A small potentiometer has a carbon track printed on its plastic base. This part joins one end of the track to the circuit board, and the same part serves both ends, so 200,000 are needed a year.

Measure x from the shaft axis (front is −x), y from the part's own centre line and z from the board's top.
- The base encloses it from z 0 to 0.95 mm and ends at x −6.0.
- The track's end is a 1 mm round pad on the base's top, centred at x −5.1. Nothing else of the part may reach that face.
- It leaves through a cover notch 1.5 mm wide and 1.05 mm high, at x −6.5.
- The solder land is 2 mm long and 1.1 mm wide, centred at x −8.
- It carries under 1 mA, and must not pull out of the base when soldered or handled.

Under 1 mA needs almost no section, so handling decides the thickness: 0.2 mm brass C260, stamped, with gold on nickel for a clean contact with the print and good soldering.

The strip lies with its underside at 0.5 mm, deep enough for 0.25 mm of plastic to cover it. Only a cone is embossed up through that plastic, ending in a 0.5 mm flat under the middle of the pad. The buried head is 1.6 mm wide and the leg that leaves it 1.2 mm, so a shoulder on each side locks it against pulling out.

Outside the cover the leg steps down at 60° and narrows to a 0.8 mm foot, which leaves solder room on the 1.1 mm land. The bends have an inside radius equal to the thickness. The plan is symmetric about its centre line, so one shape fits both ends.

CAD program (FreeCAD, mm):

```python
"""End terminal."""

import FreeCAD as App
import Part
from FreeCAD import Vector
from math import radians, tan

HEIGHT = 2.2
BASE_T = 0.95
LEG_W = 0.8
ROOT_W = 1.2
LEG_T = 0.2
FRAME_Z, FRONT_TIP, FRONT_KNEE = 0.5, -8.2, -6.65
LEG_ANGLE, LEG_R = 60, 0.2
LEG_RUN = FRAME_Z / tan(radians(LEG_ANGLE))
HEAD_X, HEAD_L, HEAD_W, CONTACT_D = -5.1, 1.3, 1.6, 0.5  # end terminal's anchor and contact
EMBOSS_H = BASE_T - FRAME_Z - LEG_T


def both_sides(half):
    """Corners of an outline that is symmetric about the x axis."""
    return [(x, -y) for x, y in half] + half[::-1]


def front_leg(root_x):
    """Plan of a front leg: narrow at the foot, wide from the knee back to root_x."""
    return both_sides([(FRONT_TIP, LEG_W / 2), (FRONT_KNEE - LEG_RUN, LEG_W / 2),
                       (FRONT_KNEE, ROOT_W / 2), (root_x, ROOT_W / 2)])


def terminal_plan():
    head = Part.makeBox(HEAD_L, HEAD_W, 2 * HEIGHT,
                        Vector(HEAD_X - HEAD_L / 2, -HEAD_W / 2, -HEIGHT))
    head = head.makeFillet(LEG_T, [e for e in head.Edges if e.BoundBox.ZLength > HEIGHT])
    points = [Vector(x, y, -HEIGHT) for x, y in front_leg(HEAD_X)]
    leg = Part.Face(Part.makePolygon(points + points[:1])).extrude(Vector(0, 0, 2 * HEIGHT))
    return leg.fuse(head).removeSplitter()


def formed(plan):
    """A terminal whose leg steps down from the lead frame to the board."""
    miter = LEG_T / 2 * tan(radians(LEG_ANGLE / 2))
    foot_x = FRONT_KNEE - LEG_RUN
    end_x = HEAD_X + HEAD_L / 2
    foot_under, foot_over = (foot_x + miter, 0), (foot_x - miter, LEG_T)
    knee_under, knee_over = (FRONT_KNEE + miter, FRAME_Z), (FRONT_KNEE - miter, FRAME_Z + LEG_T)

    def bends(shape, *corners):
        return [min(shape.Edges, key=lambda e: e.CenterOfMass.distanceToPoint(Vector(x, 0, z)))
                for x, z in corners]

    outline = [(FRONT_TIP, 0), foot_under, knee_under, (end_x, FRAME_Z),
               (end_x, FRAME_Z + LEG_T), knee_over, foot_over, (FRONT_TIP, LEG_T)]
    points = [Vector(x, -HEAD_W, z) for x, z in outline]
    side = Part.Face(Part.makePolygon(points + points[:1])).extrude(Vector(0, 2 * HEAD_W, 0))
    side = side.makeFillet(LEG_R, bends(side, foot_over, knee_under))
    side = side.makeFillet(LEG_R + LEG_T, bends(side, foot_under, knee_over))
    return side.common(plan)


def emboss(z):
    d = CONTACT_D
    return Part.makeCone(d / 2 + EMBOSS_H, d / 2, EMBOSS_H, Vector(HEAD_X, 0, z))


metal = formed(terminal_plan())

result = metal.fuse(emboss(FRAME_Z + LEG_T)).cut(emboss(FRAME_Z)).removeSplitter()
Part.show(result)
```
